Cooling air enters the electrical bay through eight slots in the left side wall. Behind them we need a baffle that turns the air upward and stops rain blown in level.

Measure back from the set's front face, up from the ground and inward from the wall's inner face. The slots cover 14.5 to 118.5 mm back and 176.5 to 262.5 mm up. Just above them sits a power socket: its body is 54 mm in diameter, centred 87 back and 320 up, and reaches 22.5 mm inward. Air must still get out past it.

The baffle also serves the socket wiring. A loom rises 40.5 mm back and wants holding at 270 up. The sockets' earth wires need an M6 earth point at 100 back, 215 up. There is 80 mm of room inward. Water may drop to the base floor, which has drain holes. 400 a year.

Level rain has to meet metal behind every slot, while the air keeps a way out at the top. One L of 1.5 mm DC01, laser cut and folded once, does both. Its 30 mm floor is welded to the wall below the slots, and its upright stands 28.5 mm clear of the wall.

- **Length, 116 mm:** the slots span 104 mm, so the plate passes them by 6 mm at each end. The ends are open, and water runs off there to the base floor.
- **Height, 120 mm:** the top edge comes 25.5 mm above the slots and 5 mm below the socket's body. More than 5 mm higher, it would run alongside that body and leave only 28.5 − 22.5 = 6 mm for air.

Two 3 × 7 mm slots leave a 6 mm bridge for a cable tie, so the loom needs no separate clip. A 6 mm hole takes a pressed-in earth stud. The stud is pressed in from the wall's side before welding, as the wall then leaves no room for the press. The baffle is powder coated with the panel after welding, with the stud's thread masked, and a toothed washer under the earth wires' lugs bites through the paint.

The model, in CadQuery:

```python
"""Left intake baffle. Its origin lies on the wall's inner face, 66.5 back and 168 up; x runs toward the wall, y toward the set's front."""

import cadquery as cq

T = 1.5
SLOT_W = 17
INLET_ROWS = [254 - 23 * k for k in range(4)]
CORNER_SLOT_Y = (38, 95)
BAFFLE_L, BAFFLE_DEEP, BAFFLE_H, BAFFLE_TIE = 116, 30, 120, (26, 102)  # behind the corner slots
BOND_D, BOND_AT = 6, (100, 215)  # earth stud
TIE_BRIDGE = 6

# The baffle sits turned half round on the left, so its y runs against the cabinet's
stud = (sum(CORNER_SLOT_Y) / 2 - BOND_AT[0], BOND_AT[1] - (INLET_ROWS[-1] - SLOT_W))

# Turns the air upward behind the corner slots.
baffle = (
    cq.Workplane("XZ")
    .polyline([
        (0, 0),
        (-BAFFLE_DEEP, 0),
        (-BAFFLE_DEEP, BAFFLE_H),
        (T - BAFFLE_DEEP, BAFFLE_H),
        (T - BAFFLE_DEEP, T),
        (0, T),
    ])
    .close()
    .extrude(BAFFLE_L / 2, both=True)
    .edges("<X and <Z")
    .fillet(2 * T)
    .edges(cq.selectors.NearestToPointSelector((T - BAFFLE_DEEP, 0, T)))
    .fillet(T)
)

# for the loom of the sockets and their earth
openings = (
    cq.Workplane("YZ", origin=(-BAFFLE_DEEP, 0, 0))
    .center(*BAFFLE_TIE)
    .rarray(TIE_BRIDGE + 3, 1, 2, 1)
    .rect(3, 7)
    .extrude(T)
)
earth = (
    cq.Workplane("YZ", origin=(-BAFFLE_DEEP, 0, 0))
    .center(*stud)
    .circle(BOND_D / 2)
    .extrude(T)
)

result = baffle.cut(openings).cut(earth)
```
